- Closes the outer end of a drone's motor pod, and makes the speed controller inside removable.
- Datum: crossing of motor axis and arm axis; x outward, z up.
- Pod mouth at x 18.5: 39 wide at the top (z 15), 32 at the bottom (z −22), outer corners 5.5 and 2. Roof underside z 12; other walls 1.5.
- A tongue on the roof's edge, 13 wide and 2.5 deep, stands out 1.6.
- Far inside, a ledge 12 wide leaves 0.6 mm over the floor at x −68, rising to 1.2 at x −65.
- Two M3 screws for the landing foot come up through the floor at x 0, y ±9.5.
- Speed controller: 45 x 21 x 8, 11 g, centred at x −41, a plug at each end; glued to the cap.
- Foot load 10 N; rotor vibration 40 Hz; sun and dew.
- Quantity: 160 a year.

The controller lies deep in a narrow pod, so the cap carries it on a sled. Undo the foot's two screws and the tray draws out; the motor's plug is parted on the way.

The sled is 21 mm wide, like the controller, and 1.2 mm thick. Its tip thins to a wedge that slides under the pod's ledge, so the far end is held down without a screw.

At x 0, two 8.4 mm bosses stand 7.5 mm above the pod's floor. Holes 4 mm wide and 6 deep take heat-set M3 inserts, so the foot's screws clamp foot, pod and cap together. A rib ties each boss to the end face.

The face is 1.6 mm thick and follows the pod's outline. A rim behind it enters 2.5 mm with 0.3 mm clearance, and a notch receives the tongue.

Face, sled and bosses print together in PA12, which at this quantity is cheaper than tooling. White paint guards it from the sun.

The part in CadQuery (millimetres):

```python
"""Pod cap."""

import cadquery as cq

MOTOR_R = 450
SHELL_GAP = 0.3
INSERT_D = 4
INSERT_HOLE = 6
FERRULE_R = 120
FERRULE_WALL = 3
TUBE_LENGTH = 227
TUBE_R = FERRULE_R + FERRULE_WALL
POD_START = TUBE_R + TUBE_LENGTH - MOTOR_R
POD_END, POD_TOP, POD_BOTTOM = 18.5, 15, -22
POD_ROWS = [  # x, half width at the top and at the bottom, top, bottom, corner radius at the top and at the bottom
    (POD_START, 13, 13, 13, -13, 12.8, 12.8),
    (-94, 13.3, 13.3, 13.1, -14, 12.2, 10),
    (-83, 14, 14.5, 13.3, POD_BOTTOM, 11.5, 2),
    (-4, 19.5, 16, POD_TOP, POD_BOTTOM, 5.5, 2),
    (POD_END, 19.5, 16, POD_TOP, POD_BOTTOM, 5.5, 2),
]
POD_WALLS, POD_CEILING = (4.2, 3, 1.5, 1.5, 1.5), 12
POD_FLOOR = POD_BOTTOM + POD_WALLS[-1]
CAP_THICK, TONGUE_WIDTH, TONGUE_HEIGHT = 1.6, 13, 2.5
CAP_PLUG, CAP_BOSS_D, CAP_BOSS_HEIGHT = 2.5, 8.4, 7.5
SLED_TIP = -68
SLED_WIDTH = 21
SLED_THICK = 1.2
SLED_WEDGE = 3
FOOT_SCREWS = [(0, -9.5), (0, 9.5)]  # on both sides of the landing foot's narrow leg, where a straight driver passes it


def tapered_section(half_top, half_bottom, top, bottom, top_radius, bottom_radius):
    """A section that stands on its bottom line, with rounded corners."""
    points = [(-half_bottom, bottom), (half_bottom, bottom), (half_top, top), (-half_top, top), (-half_bottom, bottom)]
    return (
        cq.Sketch()
        .polygon(points)
        .vertices(">Y").fillet(top_radius).reset()
        .vertices("<Y").fillet(bottom_radius).reset()
    )


def pod_section(row, inset=0.0, ceiling=None):
    x, half_top, half_bottom, top, bottom, top_radius, bottom_radius = row
    return tapered_section(half_top - inset, half_bottom - inset, min(top - inset, ceiling or top), bottom + inset, max(top_radius - inset, 0.5), max(bottom_radius - inset, 0.5))


row = POD_ROWS[-1]
cap = cq.Workplane("YZ", origin=(POD_END, 0, 0)).placeSketch(pod_section(row)).extrude(CAP_THICK)

# a rim that pilots it in the pod
rim = (
    cq.Workplane("YZ", origin=(POD_END, 0, 0))
    .placeSketch(pod_section(row, POD_WALLS[-1] + SHELL_GAP, POD_CEILING - SHELL_GAP))
    .extrude(-CAP_PLUG)
)
rim_bore = (
    cq.Workplane("YZ", origin=(POD_END, 0, 0))
    .placeSketch(pod_section(row, POD_WALLS[-1] + SHELL_GAP + 1.2, POD_CEILING - SHELL_GAP - 1.2))
    .extrude(-CAP_PLUG)
)

# sled with a wedge at its tip
top = POD_FLOOR + SLED_THICK
sled = (
    cq.Workplane("XZ")
    .polyline([
        (SLED_TIP + SHELL_GAP, POD_FLOOR), (POD_END, POD_FLOOR), (POD_END, top), (SLED_TIP + SLED_WEDGE, top),
        (SLED_TIP + SHELL_GAP, top - SLED_THICK / 2 * (1 - SHELL_GAP / SLED_WEDGE)),
    ])
    .close()
    .extrude(SLED_WIDTH / 2, both=True)
)

# bosses for the foot's screws, each with a rib to the cap
bosses = (
    cq.Workplane("XY", origin=(0, 0, POD_FLOOR))
    .pushPoints(FOOT_SCREWS)
    .circle(CAP_BOSS_D / 2)
    .extrude(CAP_BOSS_HEIGHT)
)
ribs = (
    cq.Workplane("XY", origin=(POD_END / 2, 0, POD_FLOOR))
    .pushPoints(FOOT_SCREWS)
    .rect(POD_END, SLED_THICK)
    .extrude(CAP_BOSS_HEIGHT)
)
insert_holes = (
    cq.Workplane("XY", origin=(0, 0, POD_FLOOR))
    .pushPoints(FOOT_SCREWS)
    .circle(INSERT_D / 2)
    .extrude(INSERT_HOLE, both=True)
)
tongue_notch = cq.Workplane("XY", origin=(POD_END, 0, POD_TOP)).box(
    2 * CAP_THICK, TONGUE_WIDTH + 2 * SHELL_GAP, 2 * (TONGUE_HEIGHT + SHELL_GAP)
)

result = (
    cap.union(rim.cut(rim_bore))
    .union(sled)
    .union(bosses)
    .union(ribs)
    .cut(insert_holes)
    .cut(tongue_notch)
)
```
